The mower's cutter motor sits in a cup that moves up and down in a round well of the sealed chassis. Close the gap between them, whatever the height.

Both share one upright axis; heights are from the ground. The well's bore is 128 mm and its upper edge is at 147 mm. An expanding steel band, 8 mm wide, will press your part against the bore just below that edge. The cup is 91 to 93 mm across. Its underside travels from 65 to 125 mm, and is at 95 mm in the middle position. A steel ring, 92 mm across, clamps your part under the cup, in a rebate 1.1 mm deep that begins at 40 mm radius.

It faces grass, grit and a hose jet from below, and must not load the lift noticeably. 4,000 a year.

The seal has to follow 60 mm of travel in a gap of about 18 mm, so it must fold. I mould a bellows in EPDM rubber, which stands water and weather, in a split mould, and blow it off its core.

The wall is 1.4 mm. Three folds lie between cup and well. They are moulded at the middle position, so the rubber moves only 30 mm each way. Seven sloping legs share the height, 5.9 mm each as moulded. With the cup at its lowest they open to about 10 mm. At its highest they have 1.6 mm each for a wall of 1.4 mm, so the folds nearly close; that end needs a test.

The folds must run clear of the well, whose bore is 128 mm at the top and 129 at the bottom. With their outer corners at 66 mm radius, the lowest would be moulded 128.2 mm across and the other two 127.3, and they spread a little as they close. They would rub on the well's wall and lower edge, with grit between. So the corners lie at 64 mm; rounded, they make the lowest fold about 125 mm across and the other two 124. That leaves at least 1.5 mm a side as moulded, and even laid flat the lowest fold reaches only about 1.2 mm further out.

The foot is a flat ring from 41 mm radius. In the 1.1 mm rebate it is squeezed by a fifth. The upper end is a plain cuff 11 mm high for the band, with a lip that hooks over the well's edge and sets the height.

CAD program (build123d, mm):

```python
"""Cutter bellows. Its foot is clamped between the steel ring and the cup, its cuff in the chassis's well; z from the ground, with the cup in its middle position."""

import math
from build123d import *

CUT = 50


def outline(points, grow=0.0):
    """A closed line through corners (u, v) or (u, v, radius), moved outward by grow."""
    corners = [Vector(p[0], p[1]) for p in points]
    hand = math.copysign(1, sum(a.cross(b).Z for a, b in zip(corners, corners[1:] + corners[:1])))
    ends = []
    for k, c in enumerate(corners):
        a, b = (c - corners[k - 1]).normalized(), (corners[(k + 1) % len(corners)] - c).normalized()
        turn = math.atan2(a.cross(b).Z, a.dot(b))
        c += Vector(a.Y + b.Y, -a.X - b.X) * (hand * grow / (1 + a.dot(b)))
        r = max(points[k][2] + grow * hand * math.copysign(1, turn), 0.2) if len(points[k]) > 2 and points[k][2] else 0
        reach = r * abs(math.tan(turn / 2))
        ends.append((c - a * reach, c + (b - a).normalized() * (r / math.cos(turn / 2) - r), c + b * reach) if r else (c,))
    edges = []
    for end, following in zip(ends, ends[1:] + ends[:1]):
        edges += [Edge.make_three_point_arc(*end)] if len(end) > 1 else []
        edges.append(Edge.make_line(end[-1], following[0]))
    return Wire(edges)


def band(line, thick):
    """The outline of a wall of even thickness along a centre line, (u, v) or (u, v, bend radius)."""
    corners = [Vector(p[0], p[1]) for p in line]
    ways = [(b - a).normalized() for a, b in zip(corners, corners[1:])]
    edges = {1: [], -1: []}
    for p, c, a, b in zip(line, corners, ways[:1] + ways, ways + ways[-1:]):
        for side, edge in edges.items():
            at = c + Vector(a.Y + b.Y, -a.X - b.X) * (side * thick / 2 / (1 + a.dot(b)))
            edge.append((at.X, at.Y, p[2] + side * math.copysign(thick / 2, a.cross(b).Z) if len(p) > 2 else 0))
    return (*edges[1], *edges[-1][::-1])


def turned(points):
    """A round piece from half of its section, (radius, z)."""
    with BuildPart() as piece:
        revolve(section(points), Axis.Z)
    return piece.part


def section(points):
    """Half of a round piece's section, (radius, z), ready to revolve about z."""
    return Plane.XZ * Face(outline(points))


COLLAR_R, COLLAR_TOP = 64, 147  # the well that the cutter rises into
CUP_FLOOR = 45
BELLOWS_T, BELLOWS_FOLDS, CUFF = 1.4, 3, 11
FOOT_REBATE = (40, 1.1)  # under the cup, from this radius outward: the bellows' foot is squeezed by a fifth in it

foot, top, r = CUT + CUP_FLOOR + FOOT_REBATE[1] - BELLOWS_T / 2, COLLAR_TOP + BELLOWS_T / 2, COLLAR_R + 0.2 - BELLOWS_T / 2
step = (top - foot - CUFF) / (2 * BELLOWS_FOLDS + 1)
folds = [(46 if k % 2 else 64, foot + step * (k + 1), 1.2) for k in range(2 * BELLOWS_FOLDS)]  # the outer ones clear the well, also when they spread in closing

result = turned(band(((41, foot), (50, foot, 2), *folds, (r, top - CUFF, 1.5), (r, top, 0.9), (COLLAR_R + 3, top)), BELLOWS_T))
```
